The sheet cover on our gantry's beam is closed at both ends by a flat plate of 1.2 mm. Two of that plate's screws go into the spine below. The third, an M4 x 8 near the top, has nothing to go into, because the cover itself is only 1.2 mm steel. Give it something.

The screw's axis runs along the beam, 11.8 mm inside the inner face of the cover's front and 39 below the cover's top. The end plate must lie flat against the cover's edge and has a hole of 5.5. Someone may pull at the plate with 50 N. The cover is painted after everything permanent is on it. Two per machine, 240 a year.

In 1.2 mm sheet an M4 gets less than two threads. A lug of 4 mm S235 gives nearly six, and no loose nut has to be held inside a closed cover.

It is laser-cut and tapped, then welded by one edge to the cover's front, its face level with the cover's end. It reaches 19.8 inward, 8 past the screw's axis, and the free corners are rounded to 4.

Its height of 30 mm is for the cover's sake. A pull of 50 N at 11.8 mm bends the thin front with 590 N mm. Spread over 30 mm of 1.2 sheet, 7.2 mm³, that is 82 MPa; a lug half as high would double it.

It is coated together with the cover, with the thread masked.

CAD program (CadQuery, mm):

```python
"""End lug."""

import cadquery as cq

THIN = 1.2
END_LUG_T = 4
END_LUG_SCREW = (-12, 160)
COVER_FRONT = -25


def make_end_lug():
    """Welded into the cover for the upper screw of a beam end.

    Origin: on the spine's front bottom edge, 23.8 behind the inner face of the cover's front and 199 below the cover's top."""
    (y, z), root = END_LUG_SCREW, COVER_FRONT + THIN
    width = y + 8 - root
    return (
        cq.Workplane("YZ")
        .center(root + width / 2, z)
        .rect(width, 30)
        .extrude(END_LUG_T)
        .edges("|X and >Y")
        .fillet(4)
        .cut(cq.Workplane("YZ").center(y, z).circle(4 / 2).extrude(END_LUG_T))
    )


result = make_end_lug()
```
